A conduit runs along the outside of a robot arm in plastic holders. This part spaces each holder away from the clamp round the arm. Datum: top of the clamp's saddle.

- Saddle: 20 mm across the arm and 20 or 24 mm along it, with a central M6 thread 10.5 mm deep.
- Holder: flat foot, 30 × 26 mm, to sit 12 mm above the saddle.
- One M6×30 screw holds the stack; its head rests 10 mm above the holder's foot.
- The conduit's centre is 42 mm above the foot. Allow a 50 N sideways pull there.
- Splashes and cleaning agents; visible.
- 4,000 a year.

The spacer is squeezed between two flat faces by one screw, so a plain block will do. It is sawn from 20 mm square 6061-T6 bar to 12 mm length, drilled through and anodised against cleaning agents. Bar of that section leaves only two faces to cut.

The 20 mm side matches the saddle's width, so nothing sticks out beyond it. A 50 N pull at the conduit tips the stack with 50 × 54 = 2,700 N mm about the saddle. A 20 mm square face starts to open once the pressure's centre is 20 / 6 = 3.3 mm from the screw, so 2,700 × 6 / 20 = 810 N of clamping keeps it shut. An M6 screw gives that twice over at a gentle 2 N m: 2,000 / (0.2 × 6) = 1,670 N.

The hole is 6.6 mm, normal clearance for M6. After 10 mm of holder and 12 mm of spacer, 8 mm of the screw is left for the saddle's 10.5 mm thread, so it clamps before it bottoms.

CAD program (CadQuery, mm):

```python
"""Hose stand-off."""

import cadquery as cq

STAND_OFF = 12
CLEAR = {2.5: 2.9, 3: 3.4, 4: 4.5, 5: 5.5, 6: 6.6, 8: 9, 10: 11}
STAND_OFF_BAR = 20

result = (
    cq.Workplane("XY")
    .rect(STAND_OFF_BAR, STAND_OFF_BAR)
    .circle(CLEAR[6] / 2)
    .extrude(STAND_OFF)
)
```
